Keep a robot's arm from wandering sideways along its shoulder shaft. The shaft is 11.96 mm across and turns with the arm. On it there is a gap of 75.5 mm between the side of an arm rail and the 24 mm flange of a fixed bronze bush. This part fills the gap, but must leave some play so that the arm swings freely.

The shaft is pushed through posts and arm in one go, and there is no room to thread anything onto it in the gap. The part therefore has to go on afterwards, by hand, and come off again for repairs. It sees only light side forces, indoors. A single one is needed a year.

Since the shaft is already in place, the sleeve has to open. I saw a piece of PVC pipe, 17.1 mm outside with a 2.3 mm wall, and slit it along its whole length.

The slit is 11 mm wide and the shaft 11.96 mm, so the sleeve must spread by about 1 mm to pass. PVC springs that far and closes again. The 12.5 mm bore then wraps round almost two thirds of the shaft, loosely, and holds without a fastener.

A length of 74.9 mm leaves 0.6 mm of end play. At 17.1 mm across, the sleeve's end stays within the bush's 24 mm flange, which it rubs on as the arm swings. Plastic on bronze does no harm at these light forces.

Pipe is cheap, and a worn sleeve is replaced in a minute with a saw.

The model, in CadQuery:

```python
"""Middle sleeve."""

import cadquery as cq

INNER_Y = 235
POST_D = 30
POST_IN_Y = INNER_Y - POST_D
BUSH_FLANGE = 3
SLEEVE_D = 17.1
SLEEVE_WALL = 2.3
END_PLAY = 0.6
SLEEVE_SLIT = 11  # narrower than the shaft, so that the sleeve snaps onto it; the slit opens toward +x
TUBE_D = 25
TUBE_Y = 114
MIDDLE_SLEEVE_L = POST_IN_Y - BUSH_FLANGE - TUBE_Y - TUBE_D / 2 - END_PLAY


def sawn_tube(d, wall, length):
    return cq.Workplane("XY").circle(d / 2).circle(d / 2 - wall).extrude(length)


length = MIDDLE_SLEEVE_L

slit = cq.Workplane("XY").box(SLEEVE_D, SLEEVE_SLIT, length, centered=(False, True, False))

result = sawn_tube(SLEEVE_D, SLEEVE_WALL, length).cut(slit)
```
